Four of these hang below the belly of a cargo drone and hold the cradle of a 200 kg load.

Heights are from the belly's outer face.
- The cradle bolts on through two 8.5 mm holes, 19 mm apart across the hull and 85 mm below the belly, their axes along the hull.
- Above the belly the lug lies flat against a 3 mm vertical frame plate. Two M10 screws, 25 mm long, come through that plate, 38 and 78 mm above the belly. Only their heads can be reached.
- The opening in the belly is 37 mm along the hull and 53 mm across.
- Over it, 3 to 6 mm above the belly's outer face, a horizontal plate steadies the lug in a notch, which reaches 30.6 mm along the hull from the frame plate and is 47.2 mm across.
- Worst load: the cargo at 1.6 g on two lugs only, 1,600 N each, with 800 N sideways in any direction.
- Rain, grit, and a cradle changed many times a day.
- 120 a year.

Only the screws' heads can be reached, so the lug carries the threads. The M10 screws enter it by 22 mm.

It is a block 198 mm high and 30 mm thick, 46 mm wide at the top and tapering to 38 mm at the tip, which passes the belly's opening, and the notch over it with 0.6 mm to spare on each free side. Sideways load bends it most at the lower screw: 800 N x 123 mm / 5,400 mm³ = 18 MPa. Strength is therefore not why it is 7075. The cradle's bolts work in the two holes every day, and a hard alloy wears less there. The program leaves it bare; for outdoor use it should be anodised.

The holes sit 15 mm above the tip. Above them, two flutes 12 mm wide and 6 mm deep lighten each face, and leave an 18 mm web. Outline, holes and one pair of flutes are milled from one side, and the other pair after turning the piece over.

The part in CadQuery (millimetres):

```python
"""Cargo lug."""

import cadquery as cq

BELLY_Z = 1372
CARGO_T = 30
CARGO_W = 46
CARGO_Z = (1272, 1470)
CARGO_BOLT_ZS = (1410, 1450)


def both_sides(half):
    return [*half, *[(-x, y) for x, y in half[::-1]]]


def cargo_outline():
    low, high = CARGO_Z
    return both_sides(((CARGO_W / 2 - 4, low), (CARGO_W / 2, BELLY_Z - 20), (CARGO_W / 2, high)))


def cargo_holes():
    return [(side * 9.5, CARGO_Z[0] + 15) for side in (1, -1)]


def cargo_flutes(z):
    return (
        cq.Workplane("XY", origin=(0, 0, z))
        .pushPoints([(side * 9.5, CARGO_Z[0] + 58) for side in (1, -1)])
        .slot2D(56, 12, 90)
        .extrude(6)
    )


def make_cargo_lug():
    """Takes the load's cradle. It lies flat, z = 0 against the frame plate; y is up, and the belly's outer face is at y = 1372."""
    lug = (
        cq.Workplane("XY")
        .polyline(cargo_outline())
        .close()
        .extrude(CARGO_T)
        .edges("|Z and <Y")
        .fillet(5)
        .edges("|Z and >Y")
        .fillet(3)
    )
    lug = (
        lug.faces(">Z")
        .workplane(origin=(0, 0, CARGO_T))
        .pushPoints(cargo_holes())
        .hole(8.5)
        .faces(">Z")
        .workplane(origin=(0, 0, CARGO_T))
        .pushPoints([(0, z) for z in CARGO_BOLT_ZS])
        .hole(10)
    )
    return lug.cut(cargo_flutes(0)).cut(cargo_flutes(CARGO_T - 6))


result = make_cargo_lug()
```
